This part joins an electric motor to the clamp that grips a drone's arm. Take the motor's axis as datum, with x along the arm.

The motor stands on top. Its foot is 33 mm across, with four M3 threads, 5 mm deep, on a 25 mm circle at 45° to the arm. A bearing seat 11 mm across is open at its centre, and two 5 mm air inlets lie at x = ±13 mm. The clamp below is drawn up by two M3 fastenings at y = ±17 mm. They can be tightened only from below, and the motor covers their upper ends.

- Thrust: 20 N upward. Torque: 0.35 N m.
- Room: 45 mm diameter inside a pod.
- Cooling air must reach the inlets.
- Outdoor use, with vibration.
- 1,800 a year.

The motor hides the upper ends of the two clamp fastenings, so nothing can hold them while the nuts are turned. I use self-clinching studs, pressed into 3 mm holes at y = ±17 mm with their heads flush. They can't turn, and the motor's foot still sits flat.

The disc is 6061-T6 plate, laser cut, with its small holes then drilled in a jig. A diameter of 44 mm fits the pod and leaves 3.5 mm of metal outside each stud hole. That puts each stud's centre 5 mm from the edge, where makers of M3 clinch studs ask for about 5.6 mm, and a disc of 45.2 mm, which would give it, doesn't enter the pod. So the disc must sit in a close-fitting steel ring while the studs are pressed in, to keep its rim from bulging. At 4 mm thick, a standard 8 mm screw enters the motor by 4 mm of its 5 mm thread.

A 12 mm centre hole clears the open bearing seat. Two 8 mm vents at x = ±15 mm lie under the air inlets, on the axis that the studs leave free.

The model, in OpenSCAD:

```openscad
// Motor disc.

$fn = 96;

M3 = 3;
M3_CLEAR = 3.2;
STUD_Y = 17;
DISC_D = 44;
DISC_T = 4;
DISC_EYE_D = 12;
DISC_VENT_D = 8;
DISC_VENT_R = 15;
MOTOR_PCD = 25;  // four M3, as on 35 mm outrunners
eps = 0.01;

module hole(d) {
    translate([0, 0, -eps])
        cylinder(d = d, h = DISC_T + 2 * eps);
}

module disc() {
    difference() {
        cylinder(d = DISC_D, h = DISC_T);
        hole(DISC_EYE_D);
        for (a = [0, 180])
            rotate([0, 0, a])
                translate([DISC_VENT_R, 0, 0])
                    hole(DISC_VENT_D);
        for (k = [0:3])
            rotate([0, 0, 45 + 90 * k])
                translate([MOTOR_PCD / 2, 0, 0])
                    hole(M3_CLEAR);
        for (y = [-STUD_Y, STUD_Y])
            translate([0, y, 0])
                hole(M3);  // the studs clinch here, their heads flush
    }
}

disc();
```
